A gripper finger needs its pivot pin. Positions are along the pin's axis, from the gripper half's datum plane.

The nylon gripper body has two walls, from -2 to 2.5 mm and from 16 to 19 mm. The finger, also nylon, reaches from -15.5 to 15.5 mm and straddles the first wall. All bores are reamed to 3.00 mm. The finger swings 47°.

Gear teeth on the finger, between 6.5 and 15.5 mm, push with 64 N when the servo stalls. With the jaw's reaction, count on 85 N across the pin there. The arms of a second finger sweep past at 22 mm on both sides, and its side play can bring them in to 21.5 mm, so nothing may stick out that far. The pin must not creep out, and students should be able to remove it with hand tools. Dry, indoors, 40 a year.

The bore gives the diameter, so I first check that 3 mm is enough. The gear load sits between the two walls, 17.25 mm apart at their middles. 85 N there bends the pin with about 0.34 N m, or 135 MPa at stall. Stainless 303 stands that, and normal gripping is roughly half.

The pin is a turned shaft, 2.96 mm in the 3.00 mm bores, with a thin head at the back wall and a spring clip at the finger's far face. It goes in from the back wall's side, and a small screwdriver takes the clip off.

Between the head and the groove lie 35 mm: the 34.5 mm from the finger's far face to the back wall, plus 0.5 mm so head and clip never squeeze the finger. The groove is 2.3 mm across and 0.65 mm wide, and lies outside the loaded length. Overall the pin is 38 mm long, and its tip is chamfered.

The passing arms are why there is a head. A second clip at the back wall, with 0.8 mm of play, would put the pin's tip at 21.4 mm while it sits centred. But the finger can slide 0.5 mm to the back wall and the pin 0.4 mm further, so the tip would reach 22.3 mm and strike the arms. The head is 5 mm across and only 1 mm thick. With finger and pin slid the same way it reaches 19 + 1 + 0.5 + 0.5 = 21 mm, 0.5 mm short of the arms at their nearest.

The part in CadQuery (millimetres):

```python
"""Hub pin, along Z with its head up. The origin is midway between head and groove: 1.75 mm from the datum plane toward the back wall, while the pin sits centred."""

import cadquery as cq

LEAD_IN = 0.3
PLAY = 0.04  # a pin is this much under its reamed bore
FINGER_PIN = 3
PADDLE_Y = 15.5
BACK_WALL = (16, 19)
PIN_HEAD = (5, 1)  # across and thick; it must stay clear of the passing arms

# Diameter, grip from the head to the groove, groove diameter, groove width
SHAFTS = {
    "hub_pin": (FINGER_PIN, PADDLE_Y + BACK_WALL[1] + 0.5, 2.3, 0.65),
}
SHAFT_END = 2

name = "hub_pin"

d, grip, groove, width = SHAFTS[name]
(head, thick), seat, end = PIN_HEAD, grip / 2, -grip / 2 - SHAFT_END

# From the tip up to the head
shaft = (
    cq.Workplane("XY", origin=(0, 0, end))
    .circle((d - PLAY) / 2)
    .extrude(seat - end)
    .faces("<Z")
    .chamfer(LEAD_IN)
)
pin_head = cq.Workplane("XY", origin=(0, 0, seat)).circle(head / 2).extrude(thick)
groove_ring = (
    cq.Workplane("XY", origin=(0, 0, -grip / 2 - width))
    .circle(d)
    .circle(groove / 2)
    .extrude(width)
)

result = shaft.union(pin_head).cut(groove_ring)
```
